In the fastest reduction of a servo's gear train, this wheel is driven by a brass pinion of 10 teeth, module 0.3, 20° pressure angle and profile shift +0.4, at 9 mm centres, and turns at a fifth of its speed, up to 3,700 rpm. It passes on up to 50 mN m to a hardened steel pinion pressed into its middle, whose 12 teeth (module 0.3, shift +0.4) are turned down to 3.7 mm across the tips over a length of 1 mm. The train reverses constantly, so inertia matters. There is 1.65 mm of height between the floor and the next wheel, and at assembly it must pass a gap of 15.81 mm. Make 96,000 a year.

The ratio and centres settle 50 teeth of module 0.3, with a shift of -0.4 to suit the pinion. That makes the wheel 15.36 mm across, so it passes the gap with 0.45 mm to spare.

Tooth load is only 10 mN m / 1.5 mm = 6.7 N. Steel is not needed, and 7075-T6 has about a third of its weight, which suits a wheel that keeps reversing. A plain disc 1 mm thick matches the length of the pinion's stub and leaves room above and below.

The hole is broached to the form of the 12 stub teeth, so teeth carry the torque and the press only holds the parts together. It is 3.68 mm across the tips, 0.02 mm tight; a heavier press would squeeze the thin pinion. The disc is turned from bar, broached and then hobbed, with 0.06 mm taken off each tooth for running clearance.

The model, in build123d:

```python
"""First wheel."""

import math
from collections import namedtuple
from build123d import *

Teeth = namedtuple("Teeth", "module count shift backlash")  # backlash: what comes off each tooth, mostly the wheels'
PRESSURE_ANGLE, ROOT_ROUND = 20, 0.2  # degrees; height of the round root in modules
WHEEL_1 = Teeth(0.3, 50, -0.4, 0.06)
PINION_1 = Teeth(0.3, 12, 0.4, 0.01)
WHEEL_1_T = 1
Pinion = namedtuple("Pinion", "teeth length stub_d stub_from stub_to pilot bore")
GEAR_1 = Pinion(PINION_1, 3.15, 3.7, 0, WHEEL_1_T, 3.2, 2.03)
STUB_TIGHT = 0.02


def tip_d(t):
    return t.module * (t.count + 2 + 2 * t.shift)


def root_d(t):
    return t.module * (t.count - 2.5 + 2 * t.shift)


def half_tooth(t, r):
    """Half the angle that a tooth takes up at radius r, in radians."""
    involute = lambda a: math.tan(a) - a
    pressure, pitch_r = math.radians(PRESSURE_ANGLE), t.module * t.count / 2
    thick = t.module * (math.pi / 2 + 2 * t.shift * math.tan(pressure)) - t.backlash
    return thick / 2 / pitch_r + involute(pressure) - involute(math.acos(min(pitch_r * math.cos(pressure) / r, 1)))


def toothed(t, tip=None, root=None):
    """The outline of an involute gear with one tooth on +X."""
    top, foot = (tip or tip_d(t)) / 2, (root or root_d(t)) / 2
    heel = foot + ROOT_ROUND * t.module
    start = max(heel, t.module * t.count / 2 * math.cos(math.radians(PRESSURE_ANGLE)))
    radii = (start, (start + top) / 2, top)
    at = lambda r, a: Vector(r * math.cos(a), r * math.sin(a))
    pitch, low, edges = 2 * math.pi / t.count, half_tooth(t, start), []
    for a in (k * pitch for k in range(t.count)):
        rising, falling = ([at(r, a + side * half_tooth(t, r)) for r in radii] for side in (-1, 1))
        gap = [at(heel, a + low), at(foot, a + pitch / 2), at(heel, a + pitch - low)]
        edges += [Edge.make_three_point_arc(*arc) for arc in (rising, (rising[-1], at(top, a), falling[-1]), falling[::-1], gap)]
        if start > heel:
            edges += [Edge.make_line(at(heel, a - low), rising[0]), Edge.make_line(falling[0], gap[0])]
    return Face(Wire(edges))


def stub_hole(p):
    """The broached hole that takes a pinion's stub teeth: tight on their tips."""
    return toothed(p.teeth, tip=p.stub_d - STUB_TIGHT, root=p.pilot)


# A plain light-alloy disc
with BuildPart() as wheel:
    extrude(toothed(WHEEL_1), amount=WHEEL_1_T)
    extrude(stub_hole(GEAR_1), amount=WHEEL_1_T, mode=Mode.SUBTRACT)

result = wheel.part
```
